An end axle of a six-wheeled robot rolls 15° each way about a lengthwise pivot, and this part holds that pivot's two bushes in the hull's end plate, which is 9.5 mm thick aluminium. The bushes are 58 mm outside and 20 mm long, enter from opposite ends, and have 68 mm collars whose seats must stand 44 mm apart, the outer one flush with the plate's outside; a brake with an 88 mm bore may surround the part inside the hull. The axle puts up to 2.6 kN on the pivot, 75 mm outside the plate, while driving pushes along it with 1.1 kN at ground level, 220 mm below; mud and rain get at it, and 60 are needed a year.

The load hangs outside the plate, so the two bushes work as a couple. With their middles 24 mm apart, the inner one takes (2.6 × 85 + 1.1 × 220) / 24 = 19.3 kN. That bends the sleeve where it leaves the plate.

I make it a plain tube, 76 mm outside and 44 mm long, with a 57 mm bore that is opened to 58 mm after welding. The 9 mm wall that remains backs the whole 68 mm collar and leaves 6 mm all round inside the brake. Its section modulus is about 28,500 mm³, so 19.3 kN on 24.5 mm gives 17 MPa, little beside the 110 MPa at which 6061 yields next to a weld.

It is turned in two chuckings, with chamfers of 1.1 mm at the bore's ends and 0.6 mm outside, and welded into the plate. The thick wall also helps the bore to stay round, but can't be trusted to hold a fit: the weld runs right round the outer bush's seat and can pull it in or out of round by a tenth of a millimetre or more, while the bushes' press fit is only 0.05 mm. A bore turned to its full 58 mm would leave nothing to cut that away from, so I leave 0.5 mm all round. Once the sleeve is welded in, it is bored through to 58 H7 in one setting, which leaves 0.6 mm of the inner chamfers to lead the bushes in, and gauged before they go in.

The part in CadQuery (millimetres):

```python
"""Pivot sleeve."""

import cadquery as cq

PIVOT_L = 44
PIVOT_BORE = 58
PIVOT_OD = 76

stock = 0.5  # all round the bore, which is bored to PIVOT_BORE H7 after welding
bore = PIVOT_BORE - 2 * stock
outside = PIVOT_OD
length = PIVOT_L

inner, outer = 0.6 + stock, 0.6  # boring leaves 0.6 of the inner chamfers
tube = (
    cq.Workplane("XY")
    .circle(outside / 2)
    .circle(bore / 2)
    .extrude(length)
    .faces("|Z")
    .edges(cq.selectors.RadiusNthSelector(0))
    .chamfer(inner)
    .faces("|Z")
    .edges(cq.selectors.RadiusNthSelector(-1))
    .chamfer(outer)
)

result = tube
```
